A robot's right mop hangs from this gear case, which swings about its own motor. Origin: mop axis, underside of the case's ceiling; x to the motor, z up, plan seen from below.

- Lid at z −10.8; 2.2 mm screws at (−16.8, −12.8), (36, 15), (22.5, −14.3).
- Gears, tip radius: 17.8 at (0, 0), 13.6 at (20.9, 6.8), 10.4 at (33.2, −4.7); the last two on 3 mm pins.
- Motor on top at (45.3, 0): 24.4 across, boss 6.4, two screws 8.5 out.
- Bearing 24 × 5, z 0–5.
- Sprung cup, 18 across, rises to z 30.5 and mustn't turn. Its spring, 8.6 across, pushes up with 4.6 N at z 33.1.
- Swing sector, bore 28.2, round the motor, z 2–10.5; pushes a lug at z 2–7, toward the mop.
- Return spring, 9.9 N, at (−4, 17, 8.2).
- Hall switch at (−14, 0), z 12.7.

Deck at z 35.1. Mop torque 0.5 N m. Wet. 200,000 a year.

One moulding has to keep pins, bearing and pivot in line while it is pulled and splashed, so it is glass-filled nylon. The ceiling is 2 mm thick, and the wall runs closely round the gears.

The motor is held by its boss and two screws. The sleeve round it is there for the swing: its outside, 28 mm across, is the pivot. The wall between is 1.7 mm. A 4.6 mm wide lug on it takes the sector's push.

Over the mop stands a tower with the bearing's seat at its foot and a 19.4 mm bore above. Two ribs in the bore, 2 mm wide, keep the cup from turning but let it rise. A short ring under the roof centres the spring. The roof's top is at z 34.7, just under the deck.

Bosses grip the pins by 0.03 mm. A stepped post holds the return spring at its height, and two small walls carry the switch. All of it draws up or down, so the mould needs no slides.

The model, in CadQuery:

```python
"""Right mop case. The origin is the brief's, but z points down here, and the case's floor is the brief's ceiling."""

import math
import cadquery as cq

SIDES = (1, -1)
WALL = 2
DRAFT = 0.6
SHUT_OFF = 3.5  # the lean of edges where the halves of a mould shut on each other
INNER_R, OUTER_R = 0.9, 2.4  # where two walls meet
SEAT_LAND = 2.8
BOSS_R, PILOT_R = 2.4, 0.9  # thread-forming screws
SHIFT = 0.3
FINE, MEDIUM, COARSE = 0.5, 0.6, 0.8  # modules
PINION, FIRST, SECOND = 12, 40, 44  # teeth
MOP_TEETH = 43
FIRST_SPAN, SECOND_SPAN = FINE * (PINION + FIRST) / 2, MEDIUM * (PINION + SECOND) / 2
ROOM = 10.8  # between a gear case's floor and its lid
PIN_R = 1.5
PIN_FOOT = -0.9
PIN_BOSS_R = 2.7
PIN_BOSS_H = 2
MOTOR_SCREW = 8.5
MOTOR_BOSS_R = 3.2
MOTOR_370 = (12.2, 30.8)
JOURNAL_R = 14.1
MOP_BOX_Z, MOP_MOTOR_REACH = 44.8, 45.3
MOP_TOWER_TOP = 79.5
LIFT_SENSOR_R, LIFT_SENSOR_Z = 14, 57.5
BRACKET_Z = 53.5
YIELD_ANCHOR = (-4, 17)
YIELD_Z = 53
YIELD_SPRING_R = 3.1


def polar(r, angle, about=(0, 0)):
    return about[0] + r * math.cos(math.radians(angle)), about[1] + r * math.sin(math.radians(angle))


def bearing_to(a, b):
    return math.degrees(math.atan2(b[1] - a[1], b[0] - a[0]))


def meeting(a, ra, b, rb, side):
    """The point that lies ra from a and rb from b."""
    d = math.dist(a, b)
    return polar(ra, bearing_to(a, b) + side * math.degrees(math.acos((ra * ra + d * d - rb * rb) / (2 * ra * d))), a)


def plan(z):
    return cq.Workplane("XY", origin=(0, 0, z))


def hull(sketch, circles, grow=0):
    """A band drawn tight round circles ((x, y), r); those that it doesn't touch are passed over."""
    circles = [(at, r + grow) for at, r in circles]
    outmost = [
        max(range(len(circles)), key=lambda i: sum(p * q for p, q in zip(circles[i][0], polar(1, a))) + circles[i][1])
        for a in range(0, 360, 3)
    ]
    ring = [circles[i] for k, i in enumerate(outmost) if i != outmost[k - 1]]
    leaves = [
        bearing_to(a, b) - math.degrees(math.acos((ra - rb) / math.dist(a, b)))
        for (a, ra), (b, rb) in zip(ring, ring[1:] + ring[:1])
    ]
    for k, (at, r) in enumerate(ring):
        start, end = leaves[k - 1], leaves[k]
        first = polar(r, start, at)
        sketch = sketch.lineTo(*first) if k else sketch.moveTo(*first)
        sketch = sketch.threePointArc(polar(r, start + (end - start) % 360 / 2, at), polar(r, end, at))
    return sketch.close()


def tip_r(module, count, shift=-SHIFT):
    return module * (count / 2 + 1 + shift)


def lathed(*profile):
    """A profile of (radius, height) about an upright axis."""
    return cq.Workplane("XZ").polyline(profile).close().revolve(360, (0, 0, 0), (0, 1, 0))


def circle_at(r, z):
    return lambda edge: abs(edge.radius() - r) < 0.001 and abs(edge.Center().z - z) < 0.001


# Output, second cluster, first cluster and motor, folded to a shorter reach
second = polar(COARSE * (PINION + MOP_TEETH) / 2, 18)
motor = (MOP_MOTOR_REACH, 0)
train = [(0, 0), second, meeting(second, SECOND_SPAN, motor, FIRST_SPAN, -1), motor]
lid_screws = [(-16.8, -12.8), (36, 15), (22.5, -14.3)]

# The circles that the case's wall runs round
rooms = list(zip(train, (
    tip_r(COARSE, MOP_TEETH) + 2.3,
    tip_r(MEDIUM, SECOND) + 2.3,
    tip_r(FINE, FIRST) + 2.3,
    MOTOR_SCREW + 5.5,
)))
# Square to the first mesh, so that their heads clear the wheel
motor_screws = [polar(MOTOR_SCREW, bearing_to(motor, train[2]) + 90 * s, motor) for s in SIDES]

SHOULDER = -5  # of the mop's lower bearing
SECTOR_END, LUG_HALF = -WALL - 5, 2.3
SPRING_SEAT = MOP_TOWER_TOP - 1.6
KEY_RIB = (7.9, 2)

# Gear case
case = hull(plan(-WALL), rooms).extrude(WALL + ROOM, taper=DRAFT)
case = case.cut(
    hull(plan(ROOM), rooms, grow=-1.8).extrude(-ROOM, taper=DRAFT).faces("<Z").edges().fillet(INNER_R)
)
case = case.union(plan(-WALL).pushPoints(lid_screws).circle(BOSS_R + 0.1).extrude(WALL + ROOM, taper=DRAFT))
case = case.cut(plan(ROOM).pushPoints(lid_screws).circle(PILOT_R).extrude(1 - ROOM, taper=DRAFT))
case = case.union(plan(0).pushPoints(train[1:3]).circle(PIN_BOSS_R).extrude(PIN_BOSS_H))

# Blind, with a lead-in
pin_r = PIN_R - 0.015
pin_seat = lathed(
    (0, PIN_FOOT), (pin_r, PIN_FOOT), (pin_r, PIN_BOSS_H - 0.3), (pin_r + 0.3, PIN_BOSS_H), (0, PIN_BOSS_H)
)
for x, y in train[1:3]:
    case = case.cut(pin_seat.translate((x, y, 0)))

case = case.cut(plan(-WALL).pushPoints([motor]).circle(MOTOR_BOSS_R + 0.05).extrude(WALL))
case = case.cut(plan(-WALL).pushPoints(motor_screws).circle(1.4).extrude(WALL))

# Tower
lean = math.tan(math.radians(DRAFT))
step_z, tower_z = SHOULDER - 1.8, MOP_BOX_Z - MOP_TOWER_TOP
tower = lathed(
    (0, -WALL),
    (13.9, -WALL),
    (13.9 - lean * (-WALL - step_z), step_z),
    (11.4, step_z),
    (11.4 - lean * (step_z - tower_z), tower_z),
    (0, tower_z),
).faces("<Z").edges().fillet(OUTER_R)
case = case.union(tower)
case = case.edges("%CIRCLE").filter(circle_at(13.9, -WALL)).fillet(INNER_R)
case = case.edges("%CIRCLE").filter(circle_at(11.4, step_z)).fillet(INNER_R)

# carry the lift sensor
rib_end = -LIFT_SENSOR_R - 2.5
case = case.union(
    plan(-WALL)
    .pushPoints([((rib_end - 9) / 2, s * 3.2) for s in SIDES])
    .rect(-9 - rib_end, 1.6)
    .extrude(MOP_BOX_Z - LIFT_SENSOR_Z + WALL, taper=DRAFT)
)

# The bearing's seat: straight next to its shoulder, then drafted, with a lead-in at its mouth
seat_r, flare = 11.98, 0.3
seat_taper = flare * (-SHOULDER - SEAT_LAND) / 9
case = case.cut(lathed(
    (0, SHOULDER),
    (seat_r, SHOULDER),
    (seat_r, SHOULDER + SEAT_LAND),
    (seat_r + seat_taper, -0.4),
    (seat_r + seat_taper + flare, 0),
    (0, 0),
))

spring_z = MOP_BOX_Z - SPRING_SEAT
case = case.cut(
    plan(SHOULDER).circle(9.7).extrude(spring_z - SHOULDER, taper=DRAFT).faces("<Z").edges().fillet(INNER_R)
)
case = case.union(plan(spring_z).circle(3.6).circle(2.4).extrude(2))  # pilot of the spring
case = case.union(  # keep the spring seat from turning
    plan(spring_z)
    .pushPoints([(s * (KEY_RIB[0] + 10.4) / 2, 0) for s in SIDES])
    .rect(10.4 - KEY_RIB[0], KEY_RIB[1])
    .extrude(SHOULDER - 0.8 - spring_z, taper=0.5)
)

# the sleeve round the motor is the swing's upper pivot; the yield spring draws its lug against the sector
sleeve_h = BRACKET_Z - MOP_BOX_Z
case = case.union(plan(-WALL).pushPoints([motor]).circle(JOURNAL_R - 0.1).extrude(-sleeve_h, taper=0.5))
case = case.union(
    plan(-WALL)
    .pushPoints([(MOP_MOTOR_REACH - (12 + 16.3) / 2, 0)])
    .rect(16.3 - 12, 2 * LUG_HALF)
    .extrude(SECTOR_END + WALL, taper=SHUT_OFF)
)
case = case.cut(
    plan(-WALL)
    .pushPoints([motor])
    .circle(MOTOR_370[0] + 0.1)
    .extrude(-sleeve_h, taper=-0.5)
    .faces(">Z").edges().fillet(INNER_R)
)

# A hook of the yield spring lies on the post's shoulder, under a screw's head
post_shoulder = MOP_BOX_Z - YIELD_Z + YIELD_SPRING_R + 0.1
post_top = MOP_BOX_Z - (YIELD_Z + YIELD_SPRING_R + 0.1)
case = case.union(plan(-WALL).pushPoints([YIELD_ANCHOR]).circle(YIELD_SPRING_R).extrude(WALL))
case = case.union(
    plan(-WALL).pushPoints([YIELD_ANCHOR]).circle(YIELD_SPRING_R).extrude(post_shoulder + WALL, taper=DRAFT)
)
case = case.union(
    plan(post_shoulder).pushPoints([YIELD_ANCHOR]).circle(BOSS_R).extrude(post_top - post_shoulder, taper=DRAFT)
)
case = case.cut(
    plan(post_top).pushPoints([YIELD_ANCHOR]).circle(PILOT_R).extrude(-WALL - 0.5 - post_top, taper=DRAFT)
)

result = case
```
